Each tooth of a servo motor's stator carries a coil, and the coil must not touch the steel. This part insulates one flank of a tooth; two go on each of twelve teeth, so 720,000 a year.

Sizes are radii from the motor's axis and distances from the tooth's middle plane. The tooth is 9 mm wide from radius 34 to 52. At 34 a shoe reaches out to 6.5 mm, and at 52 the yoke reaches to 13.9. The inner corners have a 0.5 mm radius. The core is 40 mm long. The neighbouring tooth's half of the slot begins 9.1 mm out at the shoe and 13.9 at the yoke.

Moulded end caps go on afterwards; their skirts, 0.8 mm thick, reach 3 mm into the slot over the liner. The coil is then wound, beginning 1.05 mm off the tooth, and potted in epoxy. The drive runs on 200 V.

A film is enough here, since the end caps take the wire's pull at the corners. The liner is 0.25 mm PET film, drawn hot over a ridge and trimmed. With the 0.8 mm skirts it makes up the 1.05 mm between tooth and coil.

It is a channel that follows the slot: along the shoe, the tooth and the yoke. Its outside corners have the steel's 0.5 mm radius, so it lies flat against the iron.

The short leg ends 8.4 mm from the tooth's middle, 1.9 mm past the shoe's edge, which lengthens the path from wire to steel. The long leg ends at 13 mm. Both stop about 0.7 mm or more short of the neighbour's half, so two liners never meet when the teeth are joined.

It is as long as the core, 40 mm, and the skirts cover its cut ends by 3 mm.

The part in OpenSCAD (millimetres):

```openscad
// Slot liner.

$fn = 96;

SHEET = 0.5;
LAYERS = 80;
STACK = SHEET * LAYERS;
TOOTH_W = 9;
SHOE_X = 34;
YOKE_X = 52;
SLOT_R = 0.5;
LINER_T = 0.25;
LINER_SHOE_Y = 8.4;
LINER_YOKE_Y = 13;

module slot_outline(inset, radius) {
    translate([SHOE_X + inset, TOOTH_W / 2 + inset])
        offset(r = radius) offset(delta = -radius)
            square([YOKE_X - SHOE_X - 2 * inset, 20]);
}

// A wall that follows the slot beside the tooth: along the shoe, the tooth and the yoke.
module slot_lining(depth, inner_radius, outer_radius) {
    middle = (SHOE_X + YOKE_X) / 2;
    intersection() {
        difference() {
            slot_outline(0, outer_radius);
            slot_outline(depth, inner_radius);
        }
        polygon([
            [SHOE_X - 1, 0],
            [YOKE_X + 1, 0],
            [YOKE_X + 1, LINER_YOKE_Y],
            [middle, LINER_YOKE_Y],
            [middle, LINER_SHOE_Y],
            [SHOE_X - 1, LINER_SHOE_Y]
        ]);
    }
}

linear_extrude(height = STACK, center = true)
    slot_lining(LINER_T, SLOT_R - LINER_T, SLOT_R);
```
